A brush arm of a cleaning robot is a flat case with a belt drive inside. Design the cover on its pivot side; 600 a year.

Datum: the cover's inner face, x from pivot to brush.
- Core and gasket: radius 75 mm at (0, 0), 45 mm at (300, 0), joined by tangents.
- Pulley bearings with rubber seals at both centres: 32 mm outside, 4 mm wide, reaching 3.7 mm outward and needing 0.3 mm of end play. Outer rings are 27.3 mm inside. Journals end at 5 mm. Load: 400 N each.
- Core's 4 mm pins at (50, -46) and (336.5, 0), 3.5 mm proud. Their distance varies by 0.5 mm.
- Core's M4 threads: (107, ±55.2), (232, ±42.7), (303.2, ±36.4).
- Belt tensioner's M4 thread: (145, 16.5).
- M5 bolts pass at (205, ±38), and at radius 62 mm under 40, 165 and 325 degrees.
- A 25 mm tube passes at radius 49 mm, 120 degrees.
- Outside, a disc stands at 15 mm, and the 32 mm head of its pivot pin at 5.5 mm.
- Hose water must stay out.

Most of this cover is outline and holes, so I laser-cut it from 5 mm 6061 to the core's shape, which presses the gasket along its whole edge.

What needs accuracy is milled in one set-up: two bearing seats with an O-ring groove in each, a pin hole and a pin slot. The seats are 32.01 mm across, so the rings slide in, and 4 mm deep, which gives the 0.3 mm of play. A lip of 1 mm remains, with a 29.5 mm hole. It stops the outer ring and clears the inner one. The ring sits 3.7 mm deep, and the groove takes 1.4 mm of that. At 400 N the remaining 2.3 mm of seat bears 400 / (32 × 2.3) = 5.4 MPa, which is little for 6061.

The pin at (50, -46) fits a reamed 4 mm hole and locates the cover. The other sits in a slot of 4 × 5 mm that points at the first. It fixes the angle and forgives 0.5 mm either way in their distance.

Seven countersunk M4 holes take the cover's screws and the tensioner's. The tube passes a 25.3 mm hole.

The bearings have their own seals, but in a plain seat hose water would pass the 0.01 mm gap round their sliding outer rings. So each seat has a groove for an O-ring of 32 × 1 mm: 33.5 mm across and 1.4 mm wide, starting 1.3 mm from the inner face. Between groove and bearing the cord has (33.5 - 32) / 2 = 0.75 mm, which squeezes it by a quarter. The tensioner's screw hole opens into the case, so I have that screw's head set in sealant, afresh each time the belt is tensioned.

CAD program (build123d, mm):

```python
"""Pivot side cover. Its inner face is at z = 0, and outward is -z."""

import math
from collections import defaultdict, namedtuple
from functools import cache
from build123d import *

PITCH = {3: 0.5, 4: 0.7, 5: 0.8, 6: 1, 8: 1.25, 10: 1.5}
CLEAR = {3: 3.4, 4: 4.5, 5: 5.5, 6: 6.6, 8: 9, 10: 11}
SINK = 2.24  # ISO 10642: head over thread diameter
G12 = 20.955
G12_CORE = 19
BEARINGS = {"6001": (12, 28, 8), "6004": (20, 42, 12), "6005": (25, 47, 12), "6705": (25, 32, 4), "6904": (20, 37, 9)}
SLIP = 0.01
STUD_X = 46
STUD_D = 12
ARM_L = 300
ARM_R = 75
TIP_R = 45
COVER_T = 5
DOWEL_D = 4
DOWEL_SLOT = 5
SPACER_CIRCLE = 62
SPACER_ANGLES = (40, 165, 325)
CROSS_D = 25
CROSS_R = 49
CROSS_ANGLE = 120
TENSIONER_AT = (145, 16.5)
RIB_BOLT_X, RIB_BOLT_Y, RIB_BOLT_HOLE = 95, 38, 5.2
UP = (0, 0, 1)
ON_BASE = (Align.CENTER, Align.CENTER, Align.MIN)
Bore = namedtuple("Bore", "at along d depth tap tap_depth pitch sink ream", defaults=(0, 0, 0, 0, False))


def polar(r, angle, centre=(0, 0)):
    return centre[0] + r * math.cos(math.radians(angle)), centre[1] + r * math.sin(math.radians(angle))


def tapped(at, along, size, depth, pitch=0, through=False):
    pitch = pitch or PITCH[size]
    core = G12_CORE if size == G12 else round(size - pitch + 0.01, 1)
    return Bore(at, along, core, depth if through else depth + 3 * pitch, size, depth, pitch)


def sunk(at, along, size, depth):
    return Bore(at, along, CLEAR[size], depth, sink=SINK * size)


def reamed(at, along, d, depth):
    return Bore(at, along, d, depth, ream=True)


def rod(d, length, at=(0, 0, 0), along=UP, mode=Mode.ADD):
    with Locations(Plane(at, z_dir=along).location):
        Cylinder(d / 2, length, align=ON_BASE, mode=mode)


def hollow(d, length, at=(0, 0, 0), along=UP):
    rod(d, length, at, along, Mode.SUBTRACT)


def cut_holes(holes):
    """Like holes are cut as one pattern."""
    patterns = defaultdict(list)
    for h in holes:
        patterns[h._replace(at=None, along=None)].append(Plane(h.at, z_dir=h.along).location)
    for h, spots in patterns.items():
        with Locations(*spots):
            if h.depth > h.tap_depth:
                Cylinder(h.d / 2, h.depth, align=ON_BASE, mode=Mode.SUBTRACT)
            if h.tap:
                Cylinder(h.tap / 2, h.tap_depth, align=ON_BASE, mode=Mode.SUBTRACT)
            if h.sink:
                Cone(h.sink / 2, h.d / 2, (h.sink - h.d) / 2, align=ON_BASE, mode=Mode.SUBTRACT)


def bearing_seat(name, tight=-SLIP, play=0):
    _, d, width = BEARINGS[name]
    return d - tight, width + play


ARM_TAPER = math.degrees(math.asin((ARM_R - TIP_R) / ARM_L))
CROSS_AT = polar(CROSS_R, CROSS_ANGLE)
SPACER_SPOTS = [polar(SPACER_CIRCLE, a) for a in SPACER_ANGLES]
STUD_TURN = 50  # degrees; the motor's studs pass the other cover only
STUD_SPOTS = [polar(way * STUD_X, STUD_TURN) for way in (1, -1)]
RIB_BOLTS = [(ARM_L - RIB_BOLT_X, way * RIB_BOLT_Y) for way in (-1, 1)]
DOWELS = [(50, -46), (ARM_L + 36.5, 0)]  # the first locates a cover in a reamed hole, the second clocks it in a slot that points at the first
DOWEL_TURN = math.degrees(math.atan2(DOWELS[1][1] - DOWELS[0][1], DOWELS[1][0] - DOWELS[0][0]))


def cover_screws(side):
    """side: 1 the cover that takes the motor, -1 this one, on the pivot side; their screws pass each other in the core."""
    along = [(x + 8 * side, ARM_R - 9 - (x + 8 * side) * math.tan(math.radians(ARM_TAPER))) for x in (115, 240)]
    return [(x, way * y) for x, y in [*along, polar(36.5, 70 - 15 * side, (ARM_L, 0))] for way in (-1, 1)]


def arm_outline():
    with BuildSketch() as outline:
        with BuildLine():
            a, b = polar(ARM_R, 90 - ARM_TAPER), polar(TIP_R, 90 - ARM_TAPER, (ARM_L, 0))
            ThreePointArc(a, (-ARM_R, 0), (a[0], -a[1]))
            Line((a[0], -a[1]), (b[0], -b[1]))
            ThreePointArc((b[0], -b[1]), (ARM_L + TIP_R, 0), b)
            Line(b, a)
        make_face()
    return outline.sketch


COVER_LIP_D = 29.5  # shoulder of the bearing seats
COVER_GROOVE_D, COVER_GROOVE_W, COVER_GROOVE_AT = 33.5, 1.4, 1.3  # in each bearing seat, for an O-ring of 32 x 1 that keeps water out
COVER_STUD_HOLE = STUD_D + 0.1  # for the motor's studs, in the other cover only


def cover_blank(side):
    outline = arm_outline()
    with BuildSketch() as blank:
        add(outline)
        for d, spots in ((COVER_LIP_D, [(0, 0), (ARM_L, 0)]), (CROSS_D + 0.3, [CROSS_AT]), (CLEAR[5], SPACER_SPOTS)):
            with Locations(*spots):
                Circle(d / 2, mode=Mode.SUBTRACT)
    return blank.sketch


def cover_holes(side):
    tensioner = (*TENSIONER_AT, side * COVER_T), (0, 0, -side)
    return ([sunk((*p, side * COVER_T), (0, 0, -side), 4, COVER_T) for p in cover_screws(side)]
            + [Bore((*p, side * COVER_T), (0, 0, -side), RIB_BOLT_HOLE, COVER_T) for p in RIB_BOLTS]
            + [tapped(*tensioner, 6, COVER_T, through=True) if side > 0 else sunk(*tensioner, 4, COVER_T)])


def cover_fits(side):
    """(diameter, spots) of the holes that are reamed in one set-up with the bearing seats."""
    return [(DOWEL_D, DOWELS[:1])] + [(COVER_STUD_HOLE, STUD_SPOTS)] * (side > 0)


def arm_cover(side):
    with BuildPart() as cover:
        extrude(cover_blank(side), COVER_T, dir=(0, 0, side))
        for x in (0, ARM_L):
            hollow(*bearing_seat("6705"), (x, 0, 0), (0, 0, side))
            hollow(COVER_GROOVE_D, COVER_GROOVE_W, (x, 0, side * COVER_GROOVE_AT), (0, 0, side))
        cut_holes([reamed((*p, 0), (0, 0, side), d, COVER_T) for d, spots in cover_fits(side) for p in spots])
        with BuildSketch(), Locations(DOWELS[1]):
            SlotOverall(DOWEL_SLOT, DOWEL_D, rotation=DOWEL_TURN)
        extrude(amount=side * COVER_T, mode=Mode.SUBTRACT)
        cut_holes(cover_holes(side))
    return cover.part


@cache
def make_pivot_side_cover():
    return arm_cover(-1)


result = make_pivot_side_cover()
```
